- Job: carries the satellite antenna, which has a compass inside, above the hub of a six-rotor camera drone.
- Datum: the hub's upright centre line, with x across and y to the rear.
- Below: four posts, 7 mm in diameter with M3 threads, at (±42, 0) and (0, ±42), all at one height.
- Above: the antenna, 50 mm in diameter on a flat base of 47 mm, centred and stuck down with tape. It weighs 24 g.
- Room: battery straps on both sides come no nearer than x = ±54.
- Load: under 1 N at full thrust, plus handling when the antenna is pressed on.
- Nothing here may disturb the compass.
- Outdoors, dry weather. 150 a year.

The load is tiny, so the compass and the four posts decide the shape. Phenolic laminate is neither magnetic nor conductive, and a 2 mm sheet is stiff enough to press a taped antenna onto. It is milled flat in one setting, with no tooling to pay for.

The body is 52 mm wide in y, which carries the whole 47 mm base with a small margin. Towards x it runs out to ±48, with sloping corners, and stays 6 mm clear of the straps. Towards y only two tapering tabs reach the posts, also ending at 48.

The four holes are 3.4 mm for M3 screws and keep 4.3 mm of sheet to the edge. All corners have a 4 mm radius, which an ordinary cutter follows and which leaves no sharp inside corner to start a crack.

CAD program (CadQuery, mm):

```python
"""Antenna plate."""

import cadquery as cq

CLEAR = {2: 2.4, 2.5: 2.9, 3: 3.4}
SHEET = 2
DECK_POST_R, DECK_END, DECK_TAB = 42, 48, 12
DECK_BODY = ((48, 14), (32, 26))

quarter = [*DECK_BODY, (DECK_TAB, DECK_BODY[1][1]), (DECK_TAB / 2, DECK_END)]
half = quarter + [(-x, y) for x, y in quarter[::-1]]
plate = (
    cq.Workplane("XY")
    .polyline(half + [(-x, -y) for x, y in half])
    .close()
    .extrude(SHEET)
    .edges("|Z")
    .fillet(4)
    .faces(">Z")
    .workplane(origin=(0, 0, 0))
    .polarArray(DECK_POST_R, 0, 360, 4)
    .hole(CLEAR[3])
)

result = plate
```
